- A fork that straddles a servo joint in a robot arm and forms half of a link.
- Datum: the joint's axis.
- One side: a servo horn, 20 mm across, with four M3 threads on a 14 mm circle and a centre screw head 5.6 mm across.
- Other side: a flanged bearing, 8 mm outside and 4 mm wide, with a flange 9.5 x 0.9 mm towards the servo. The part holds its outer ring.
- Horn face and the back of the bearing's flange are 52 mm apart. The horn may be on either side.
- Two of these, joined back to back by four M3 screws on a 14 mm circle, must put their axes 103 mm apart.
- Room: the servo's bracket swings out to 42 mm from the axis. With the arm flat, screw heads lie 13.3 mm beside the axis.
- Torque: 2.1 N m.
- 3,000 a year.

Half of 103 mm puts the back's outer face 51.5 mm from the axis, so its inner face clears the swinging bracket by over 7 mm. The legs are 25 mm wide with round ends: 12.5 mm beside the axis, against 13.3 allowed.

All the torque enters by the horn's leg and twists the back, where a screw hole leaves 21.8 mm of width: 2,100 / (21.8 x 2² / 3) = 72 N/mm². In 1.5 mm sheet it would be 128, above the shear yield of 5052-H32 at about 112, so the sheet is 2 mm.

Both legs are alike, so the horn can go on either side. Each has the horn's hole pattern round a 7.99 mm seat, which grips the bearing lightly or lets the centre screw's head through. The seats are reamed in line after bending and chamfered inside, where the bearing enters.

The inner width is exactly 52 mm. A leg springs 0.2 mm for about 6 N, which absorbs bending errors. There are also spare holes of 2 and 3.2 mm.

The part in build123d (millimetres):

```python
"""U bracket. z = 0 is the back's outer face; the joint's axis runs along y at z = 51.5."""

import math
from build123d import *

M3_CLEAR = 3.2
BOLT_R, CENTRE_HOLE, PILOT_HOLE = 7, 8, 2
ENTRY_CHAMFER = 0.3  # lead-in of the bearing seats
SHEET = 2
BEND_R = 2
BEND_OUT = BEND_R + SHEET
STRAP_W = 25
U_SPAN, U_AXIS, U_TIE_HOLES = 56, 51.5, (17.5, 34.5)  # outer width; axis from the back; holes from the axis
PIVOT_BEARING = (3, 8, 4, 9.5, 0.9)  # F693ZZ: bore, outside, width, flange diameter and width
SEAT_PRESS = 0.01  # the reamed seats are this much smaller than the bearing's outside
U_INNER = U_SPAN / 2 - SHEET


def polar(r, angle):
    return r * math.cos(math.radians(angle)), r * math.sin(math.radians(angle))


def cross(r=BOLT_R, x=0, y=0, start=0):
    """Four places on a circle."""
    return [(round(x + dx, 6), round(y + dy, 6)) for dx, dy in (polar(r, start + 90 * k) for k in range(4))]


def horn_pattern(centre=CENTRE_HOLE):
    """The holes that mate with a servo horn."""
    with BuildSketch() as s:
        Circle(centre / 2)
        with Locations(cross()):
            Circle(M3_CLEAR / 2)
    return s.sketch


def bend(plane, length):
    """A quarter bend about the plane's z, from its x to its y, centred on the plane."""
    with BuildPart() as p:
        with BuildSketch(plane):
            Circle(BEND_OUT)
            Circle(BEND_R, mode=Mode.SUBTRACT)
            Rectangle(BEND_OUT, BEND_OUT, align=Align.MIN, mode=Mode.INTERSECT)
        extrude(amount=length / 2, both=True)
    return p.part


def strap(reach, centre=CENTRE_HOLE):
    """A round-ended leg with a horn pattern, from its bend along y."""
    with BuildSketch() as s:
        with Locations((0, BEND_OUT)):
            Rectangle(STRAP_W, reach - BEND_OUT, align=(Align.CENTER, Align.MIN))
        with Locations((0, reach)):
            Circle(STRAP_W / 2)
            add(horn_pattern(centre), mode=Mode.SUBTRACT)
    return s.sketch


def u_leg():
    with BuildSketch() as s:
        add(strap(U_AXIS, PIVOT_BEARING[1] - SEAT_PRESS))
        with Locations(cross(y=U_AXIS, start=45)):
            Circle(PILOT_HOLE / 2, mode=Mode.SUBTRACT)
        with Locations([(0, U_AXIS - h) for h in U_TIE_HOLES]):
            Circle(M3_CLEAR / 2, mode=Mode.SUBTRACT)
    return s.sketch


def u_back():
    with BuildSketch() as s:
        Rectangle(STRAP_W, U_SPAN - 2 * BEND_OUT)
        add(horn_pattern(), mode=Mode.SUBTRACT)
        with Locations(cross(start=45)):
            Circle(PILOT_HOLE / 2, mode=Mode.SUBTRACT)
    return s.sketch


corner = U_SPAN / 2 - BEND_OUT
with BuildPart() as p:
    extrude(u_back(), SHEET)
    for y in (U_INNER, -U_SPAN / 2):
        extrude(Plane.XZ.offset(y) * u_leg(), SHEET)
    add(bend(Plane((0, -corner, BEND_OUT), (0, -1, 0), (1, 0, 0)), STRAP_W))
    add(bend(Plane((0, corner, BEND_OUT), (0, 0, -1), (1, 0, 0)), STRAP_W))
    seats = p.edges().filter_by(GeomType.CIRCLE).filter_by(lambda e: abs(2 * e.radius - PIVOT_BEARING[1] + SEAT_PRESS) < 0.001)
    chamfer(seats.filter_by(lambda e: abs(e.arc_center.Y) < U_INNER + 0.1), ENTRY_CHAMFER)  # the bearing goes in from inside

result = p.part
```
